- Job: carries the two sprung hooks that hold a plate carrier on a shaker. Datum: centre of the carrier's heat block; motion along x.
- Heat block: 96 x 60 mm, in the way; level with the slide it runs on to the left, to x -62. Its face at x 48 is the slide's rest stop.
- Hooks: M3, at (55.2, ±24) when at rest.
- Stroke 3.8 mm to the right, stopped by the guides.
- Guides: three 7 mm posts at (-56, -37.2), (58.5, -11), (58.5, 11), with 3.3 mm of height between their flanges and the block.
- Springs: two, 7 mm outside, 5 mm bore, 43.5 mm free length, at y ±43.5. They push left from fixed seats at x 48 whose slots are 3.6 mm wide; 30.5 mm long at rest, 68 N together at full stroke.
- Release toe: 4.5 mm wide at y -58.8, meeting the slide at x 8.3.
- 100 °C, greased.

The heat block fills the middle, so the slide becomes a bar behind it, 17.5 mm wide, with a rail along each side. One flat piece of 3 mm stainless does this, and it leaves 0.3 mm of play under the guides. It is laser-cut, then drilled and tapped for the hooks.

The toe pushes 59 mm off centre. The front rail therefore runs on to the left guide, so that two guides 114 mm apart take the couple: 68 x 59 / 114 = 35 N each. Their slots have 0.2 mm play. The third has 0.6 mm, so it can't bind, and only holds the slide up. The slots' left ends stop the stroke at 3.8 mm.

Two tongues, 3 mm wide, pass inside the springs over their whole free length. They keep the springs straight and let them be loaded before the slide is fitted. An arm reaches out to y -63 for the toe.

CAD program (build123d, mm):

```python
"""Thrust slide. A bar for the heads, with a rail on each side of the heat face; origin under the middle of the block."""

from math import cos, radians, sin
from build123d import *

BODY_W = 145
PIVOT_X = 4.5
LIFT = 17  # degrees
LEVER_W = 16.5
TOE_L, TOE_R, TOE_X, TOE_T, TOE_Y = 13, 10, 3.5, 4.5, -0.5  # arm that pushes the slide with its crowned face
FACE_L = 96
FACE_W = 60
FORK_W = 8
M3 = 3
PLATFORM_L = 99
HOOK, LATCHED, STROKE = 1.2, 0.6, 3.8
SLIDE_T = 3
SIDE_GAP = 0.5
WEB = 3
BAR_W = 17.5
BAR_R = 8
TONGUE_W = 3
GUIDES = [(-56, -37.2, 0.2), (58.5, -11, 0.2), (58.5, 11, 0.6)]  # bronze bushes, and their play in the slide's slots: the last only holds it up
BUSH_D = 7
HEAD_Y = 24
HEAD_D = 15
THRUST_Y, THRUST_ROOM = 43.5, 30.5  # room between a spring's seats, with the slide on its stop
THRUST = dict(wire=1, outer=7, active_coils=20, free_length=43.5, fitted_length=THRUST_ROOM - LATCHED)
LEVER_Y = -BODY_W / 2 + LEVER_W
LEVER_GAP = TOE_L * sin(radians(LIFT)) + (TOE_R - TOE_X) * (1 - cos(radians(LIFT))) - STROKE  # free travel of the toe
NOSE_X = HOOK - (PLATFORM_L + HEAD_D) / 2
HEAD_X = -NOSE_X - LATCHED
THRUST_X1 = FACE_L / 2
THRUST_X0 = THRUST_X1 - THRUST_ROOM
RETURN_Y = LEVER_Y + TOE_Y - TOE_T / 2
HEADS, NOSES = ([(x, y) for y in (-HEAD_Y, HEAD_Y)] for x in (HEAD_X, NOSE_X))

guide_x, guide_y, play = GUIDES[0]
inner, narrow = FACE_W / 2 + SIDE_GAP, THRUST_Y - FORK_W / 2 - SIDE_GAP
wide, root = (BUSH_D + play) / 2 + WEB - guide_y, THRUST_Y + THRUST["outer"] / 2
bar, back, end = FACE_L / 2, FACE_L / 2 + BAR_W, guide_x - STROKE - BUSH_D / 2 - WEB
toe, arm = PIVOT_X + TOE_X + LEVER_GAP, RETURN_Y - TOE_T
with BuildPart() as slide:
    with BuildSketch() as plan:
        Polygon((end, -inner), (end, -wide), (toe, -wide), (toe, arm), (THRUST_X0, arm), (THRUST_X0, -narrow), (back, -narrow), (back, narrow),
                (THRUST_X0, narrow), (THRUST_X0, root), (toe, root), (toe, inner), (bar, inner), (bar, -inner), align=None)
        fillet(plan.vertices().group_by(Axis.X)[-1], BAR_R)
        fillet([v for v in plan.vertices() if v.X < toe + 0.1 or abs(v.X - bar) < 0.1 or v.Y < -root], SLIDE_T / 2)
        fillet([v for v in plan.vertices() if abs(v.X - THRUST_X0) < 0.1 and abs(v.Y) < root + 0.1], SIDE_GAP)
        # tongues that carry the thrust springs over their whole free length
        with Locations((THRUST_X0, -THRUST_Y), (THRUST_X0, THRUST_Y)):
            Rectangle(THRUST["free_length"], TONGUE_W, align=(Align.MIN, Align.CENTER))
        # slots for the bushes; their left ends stop the stroke
        for x, y, play in GUIDES:
            with Locations((x - STROKE - BUSH_D / 2, y)):
                SlotOverall(BUSH_D + STROKE + SIDE_GAP, BUSH_D + play, align=(Align.MIN, Align.CENTER), mode=Mode.SUBTRACT)
        with Locations(*HEADS):
            Circle(M3 / 2, mode=Mode.SUBTRACT)
    extrude(amount=SLIDE_T)

result = slide.part
```
